- Job: cushion the end of travel in an electric actuator, one at each end of its bore.
- Seat: a recess 22 mm across and 2 mm deep, with a groove 23.2 mm across and 1.1 mm wide at its floor. It must stay in without other parts.
- Through the middle passes a 16 mm rod at one end and an 8 mm screw at the other. The same piece should serve both.
- At the end of the normal stroke the moving face is 6 mm from the recess floor. Contact should begin 2 mm later.
- What strikes it is a flat ring face, 20 or 22 mm across, with a 0.3 mm chamfer.
- Worst blow: 2.1 kg at 500 mm/s, 0.26 J, plus the turning parts. It may give 1.5 mm at most.
- Light grease is present. 6,000 a year.

Contact 4 mm above the floor makes the ring 4 mm thick, half of it standing out of the recess. It has to swallow a blow and also snap into a groove, so I mould it in urethane (TPU), which does both.

A bead at the foot, 23 mm across and 0.9 mm thick, snaps into the groove with 0.2 mm play. Its lower edge has a 0.4 mm chamfer that helps it in. Above the bead the ring is 21.8 mm across. The mould parts at the bead's shoulder, so no parting line crosses the striking face.

The bore is 16.6 mm, opening to 16.8 mm at the striking face. That clears the 16 mm rod by 0.3 mm a side and still leaves a ring of about 1.3 mm under the flat of the 20 mm face. The taper lets the core pin draw. How far it gives under the full blow has to be tested against the 1.5 mm limit.

The model, in CadQuery:

```python
"""Bumper."""

import cadquery as cq

EDGE = 0.3

BUMPER_D = 22
BUMPER_BORE = 16.6
BUMPER_T = 4
BUMPER_PLAY = 0.2
BUMPER_GROOVE_D, BUMPER_GROOVE_W = 23.2, 1.1  # takes the bumper's bead
BUMPER_BEAD = BUMPER_GROOVE_W - BUMPER_PLAY
BUMPER_OUTSIDE = [
    (BUMPER_GROOVE_D - BUMPER_PLAY - 2 * 0.4, 0),
    (BUMPER_GROOVE_D - BUMPER_PLAY, 0.4),
    (BUMPER_GROOVE_D - BUMPER_PLAY, BUMPER_BEAD),
    (BUMPER_D - BUMPER_PLAY, BUMPER_BEAD),
    (BUMPER_D - BUMPER_PLAY, BUMPER_T - EDGE),
    (BUMPER_D - BUMPER_PLAY - 2 * EDGE, BUMPER_T),
]
BUMPER_INSIDE = [(BUMPER_BORE, 0), (BUMPER_BORE + 0.2, BUMPER_T)]

bumper = (
    cq.Workplane("XZ")
    .polyline([(d / 2, z) for d, z in BUMPER_OUTSIDE + BUMPER_INSIDE[::-1]])
    .close()
    .revolve(360, (0, 0, 0), (0, 1, 0))
)

result = bumper
```
